- The front half of a life-size, armless male display torso, glossy white. It covers a robot's frame and carries only itself and a loudspeaker.
- Datum: the neck's axis at the base's top; z up, y to the rear.
- It meets the back half at y = 0, bonded over inner strips, with no seam to be seen.
- Foot: stands at z = 0; two 2.9 mm tapping screws at y = -58, z = 17 go into blocks inside.
- Neck: 54 mm outer radius, top at z = 375.
- Loudspeaker: centred at y = -84, z = 213, leaning back 27°. Its basket is 92 mm across, with four 3.5 mm screws on an 81.5 mm square. A 136 mm ring covers it, and two 2.2 mm screws at ±56 mm hold a backing ring.
- Inside, a plate reaches x = ±34, y = -34 at z = 262.
- Width at most 550 mm. Visitors knock it. 20 a year.

This is a large sculpted skin with almost no load, at 20 a year. Vacuum-formed ABS needs only a simple raised tool, takes lacquer well and survives knocks. The wall is 4 mm.

The form has to leave its tool toward the front. The seam therefore lies at y = 0, and the flat faces that close the shoulders fall away from it by 2°. The chest muscles and collar bones are shallow swellings. The edge is trimmed 0.1 mm short of the base and leaves half of a 0.15 mm bond line at the seam.

The chest runs softly into a flat seat for the loudspeaker, leaning back 27°, so that gasket and ring lie flat. A jig guides the 94 mm opening, four 4 mm holes for the ring's screws and two 2.5 mm holes that the ring hides. Two 3.4 mm holes at the foot take the fixing screws.

The part in build123d (millimetres):

```python
"""Torso, front half. Here z counts from the floor, 28 below the base's top, so heights are 28 more than in the brief."""

import functools
import math
from build123d import *

BASE_T = 22
FOOT_H = 6
DECK = FOOT_H + BASE_T
TORSO_SCREW_Y, TORSO_SCREW_Z, TORSO_SCREW_DIP = 58, 45, 5
CLEAR = {2.2: 2.5, 2.5: 2.9, 3: 3.4, 3.5: 4.0, 4: 4.5, 5: 5.5}  # clearance holes
NECK_R = 54
NECK_TOP = 403
TORSO_WALL, TRIM_GAP = 4, 0.1  # each half is trimmed this much short of the base
SEAM_GAP = 0.15  # the bond line between them
TRUNK_STEP = 25  # one row every 25 from the floor: half width, depth of chest, depth of back, fullness
TRUNK = [(154, 105, 100, 2.3), (154, 105, 100, 2.3), (154, 105, 100, 2.3), (163, 105, 101, 2.35), (175, 106, 103, 2.4),
         (183, 108, 105, 2.45), (189, 111, 107, 2.4), (196, 112, 108, 2.3), (203, 104, 107, 2.2), (210, 90, 104, 2.1),
         (216, 76, 97, 2), (204, 63, 86, 1.9), (135, 52, 72, 1.9), (75, 49, 60, 2), (52, 51, 54, 2), *[(NECK_R, NECK_R, NECK_R, 2)] * 3]
ARM_X, ARM_Z, ARM_WIDE, ARM_DEEP, ARM_UP, ARM_DOWN = 187, 202, 63, 61, 60, 80  # the ball of the shoulder
STUMP_X, STUMP_LEAN = 239, 23  # the flat face that closes it
STUMP_DRAFT = 2  # it falls away from the seam, so that each half leaves its tool
PEC_HIGH = 16
PEC_EDGE = [(z,) for z in (122, 92, 78, 72, 73, 81, 100, 135, 180, 230)]  # lower edge of the chest muscle, from the middle outward
CHEST_MARKS = [  # x, z, length, width, slant, height
    (98, 277, 46, 13, 6, 4),  # collar bone
    (92, 296, 28, 11, -4, -2),  # hollow over it
    (143, 240, 34, 22, -65, -6),  # hollow in front of the shoulder
    (168, 170, 45, 18, -65, -2.5),  # fold of the armpit
    (28, 344, 40, 13, 68, 4),  # neck muscle
    (0, 322, 16, 12, 90, -1.5),  # pit of the throat
    (0, 360, 16, 14, 90, 1.5),  # larynx
    (0, 50, 60, 14, 90, -2),  # middle line of the belly
    (120, 98, 7, 7, 0, 3),  # nipple
]
BACK_MARKS = [(0, 190, 100, 22, 90, -6), (78, 195, 60, 42, 75, 6)]  # spine and shoulder blade
SECTIONS = [  # the loft's sections: half width, height at the side, height in the middle
    (154, DECK, DECK), (154, 52, 52), (165, 76, 74), (176, 100, 96), (186, 120, 120), (203, 127, 144), (220, 146, 162), (234, 178, 178), (246, 210, 194),
    (232, 242, 210), (203, 266, 226), (165, 283, 246), (124, 300, 268), (86, 320, 292), (60, 340, 320), (54, 361, 352), (54, 382, 380), (54, NECK_TOP, NECK_TOP)]
SEAT_Y, SEAT_Z, SEAT_LEAN = -84, 241, 27  # the loudspeaker's flat seat
BACK_Y = 94
SPEAKER_PITCH = 81.5
SPEAKER_CUT = 94
RING_R = 68
BACKING_SCREW_X = 56
PANEL_W = 136
PANEL_H = 58
SIDES = (1, -1)


def sin(degrees):
    return math.sin(math.radians(degrees))


def cos(degrees):
    return math.cos(math.radians(degrees))


def grid(dx, dy):
    return [(sx * dx / 2, sy * dy / 2) for sx in SIDES for sy in SIDES]


BACKING_SCREWS = [(side * BACKING_SCREW_X, 0) for side in SIDES]
RING_SCREWS = grid(SPEAKER_PITCH, SPEAKER_PITCH)
SEAT = Plane((0, SEAT_Y, SEAT_Z), (1, 0, 0), (0, -cos(SEAT_LEAN), sin(SEAT_LEAN)))


def fair(rows, at):
    """The fair curve that the rows control, at a row number."""
    k = math.floor(at)
    t, u = at - k, 1 - (at - k)
    near = [rows[min(max(k + i, 0), len(rows) - 1)] for i in (-1, 0, 1, 2)]
    return [(u ** 3 * a + (4 - 6 * t * t + 3 * t ** 3) * b + (4 - 6 * u * u + 3 * u ** 3) * c + t ** 3 * d) / 6 for a, b, c, d in zip(*near)]


def ease(value, start, end):
    """Runs softly from 0 at start to 1 at end."""
    t = min(max((value - start) / (end - start), 0), 1)
    return t ** 3 * (10 + t * (6 * t - 15))


def blend(a, b, width):
    """Two bodies, joined by a blend."""
    return min(a, b) - (max(width - abs(a - b), 0) / width) ** 3 * width / 6


def oval(offsets, radii, full):
    """How far a point lies outside an oval body; full is 2 for an ellipse, more for a fuller one."""
    size = sum(abs(o / r) ** full for o, r in zip(offsets, radii)) ** (1 / full) + 1e-9
    return (size - 1) / (math.hypot(*(abs(o / r / size) ** (full - 1) / r for o, r in zip(offsets, radii))) + 1e-9)


def relief(marks, x, z):
    """The height of the swellings and hollows at a place; those off the middle come in pairs."""
    return sum(high * math.exp(-((dx * cos(slant) + (z - z0) * sin(slant)) / long) ** 2 - (((z - z0) * cos(slant) - dx * sin(slant)) / wide) ** 2)
               for x0, z0, long, wide, slant, high in marks for dx in ((x - x0, -x - x0) if x0 else (x,)))


def torso_form(x, y, z):
    """How far a point lies outside the torso: trunk and shoulders with their muscles, the stumps' faces, and two flat seats."""
    x, front = abs(x), y < 0
    proud = relief(CHEST_MARKS if front else BACK_MARKS, x, z)
    if front:
        edge, = fair(PEC_EDGE, math.hypot(x, 5) / TRUNK_STEP)
        proud += PEC_HIGH * ease(z - edge, -20, 36) * ease(z, 270, 110) * ease(x, 230, 100) * (1 - 0.55 * math.exp(-math.hypot(x, 6) / 20))
    deep = abs(y) - proud * ease(abs(y), 0, 50) * ease(z, NECK_TOP - 3, NECK_TOP - 43)
    wide, chest, back, full = fair(TRUNK, z / TRUNK_STEP)
    slope = (fair(TRUNK, (z + 1) / TRUNK_STEP)[0] - wide) * min(x / wide, 1) ** 2
    trunk = oval((x, deep), (wide, chest if front else back), full) / math.hypot(1, slope)
    arm = oval((x - ARM_X, deep, z - ARM_Z), (ARM_WIDE, ARM_DEEP, ARM_UP if z > ARM_Z else ARM_DOWN), 2.25)
    stump = (x - STUMP_X) * cos(STUMP_LEAN) - (z - ARM_Z) * sin(STUMP_LEAN) + (math.hypot(y, 2) - 10) * sin(STUMP_DRAFT)
    body = -blend(-blend(trunk, arm, 12 + 30 * ease(z, 125, 200)), -stump, 11)
    if front:
        seat = (SEAT_Y - y) * cos(SEAT_LEAN) + (z - SEAT_Z) * sin(SEAT_LEAN)
        return body + (seat - body) * ease(math.hypot(x, (z - SEAT_Z) / cos(SEAT_LEAN)), RING_R + 26, RING_R - 2) * ease(-y, 0, 35)
    return body + (y - BACK_Y - body) * ease(x, PANEL_W / 2 + 40, PANEL_W / 2) * ease(z, DECK + PANEL_H + 50, DECK + PANEL_H) * ease(y, 0, 35)


def spot(form, path, inside=0.5, outside=1.5):
    """Where a path leaves a form: the point, and the way that the surface faces there."""
    for _ in range(22):
        middle = (inside + outside) / 2
        inside, outside = (inside, middle) if form(*path(middle)) > 0 else (middle, outside)
    x, y, z = path(inside)
    way = [form(x + a, y + b, z + c) - form(x - a, y - b, z - c) for a, b, c in ((0.01, 0, 0), (0, 0.01, 0), (0, 0, 0.01))]
    return Vector(x, y, z), Vector(*way).normalized()


@functools.cache
def torso_lines(count=76, half=58):
    """Half sections of the torso, closer together on the chest; they dip and rise at the sides to cross the shoulders squarely."""
    rows = [[2 * a - b for a, b in zip(*SECTIONS[:2])], *SECTIONS, [2 * a - b for a, b in zip(*SECTIONS[:-3:-1])]]
    turns = [180 * i / half - 17 * sin(180 * i / half) for i in range(half + 1)]
    lines = []
    for k in range(count):
        wide, side, middle = fair(rows, 1 + (len(SECTIONS) - 1) * k / (count - 1))
        deep = fair(TRUNK, middle / TRUNK_STEP)[2]
        lines.append([spot(torso_form, lambda r: (r * wide * sin(a), -r * deep * cos(a), middle + (side - middle) * (r * sin(a)) ** 4)) for a in turns])
    return lines


def section(line, inset, flat=None):
    """A closed section, inset from the skin; flat is a plane that it is laid into."""
    half = [point - way * inset for point, way in line]
    if flat:
        half = [point.project_to_plane(flat) for point in half]
    points = half[::-1] + [Vector(-p.X, p.Y, p.Z) for p in half[1:-1]]
    return Wire([Edge.make_spline(points, periodic=True, parameters=list(range(len(points) + 1)))])


def skin(lines, inset, first, last):
    return Solid.make_loft([section(lines[0], inset, first), *(section(line, inset) for line in lines[1:-1]), section(lines[-1], inset, last)])


@functools.cache
def torso_body(inset):
    return skin(torso_lines(), inset, Plane.XY.offset(DECK), Plane.XY.offset(NECK_TOP))


@functools.cache
def torso_screws():
    """The four screws round the torso's foot: each on the skin, its z outward."""
    places = []
    for side in SIDES:
        for y in (-TORSO_SCREW_Y, TORSO_SCREW_Y):
            point, way = spot(torso_form, lambda r: (side * r, y, TORSO_SCREW_Z), 100, 200)
            out = Vector(way.X, way.Y).normalized()
            places.append(Plane(point, (-out.Y, out.X, 0), out * cos(TORSO_SCREW_DIP) - Vector(0, 0, sin(TORSO_SCREW_DIP))))
    return places


@functools.cache
def torso_half(side):
    """The chest (-1) or the back (1), as formed and trimmed, with the holes for its two screws."""
    outside, inside = torso_body(0), torso_body(TORSO_WALL)
    with BuildPart() as half:
        add(outside)
        add(inside, mode=Mode.SUBTRACT)
        split(bisect_by=Plane((0, side * SEAM_GAP / 2, 0), z_dir=(0, side, 0)))
        split(bisect_by=Plane.XY.offset(DECK + TRIM_GAP))
        with Locations(*[place for place in torso_screws() if place.origin.Y * side > 0]):
            Cylinder(CLEAR[3] / 2, 4 * TORSO_WALL, mode=Mode.SUBTRACT)
    return half.part


half = torso_half(-1)
with BuildPart() as torso:
    add(half)
    with Locations(SEAT):
        Cylinder(SPEAKER_CUT / 2, 4 * TORSO_WALL, mode=Mode.SUBTRACT)
        with Locations(*RING_SCREWS):
            Cylinder(CLEAR[3.5] / 2, 4 * TORSO_WALL, mode=Mode.SUBTRACT)
        with Locations(*BACKING_SCREWS):  # under the trim ring
            Cylinder(CLEAR[2.2] / 2, 4 * TORSO_WALL, mode=Mode.SUBTRACT)

result = torso.part
```
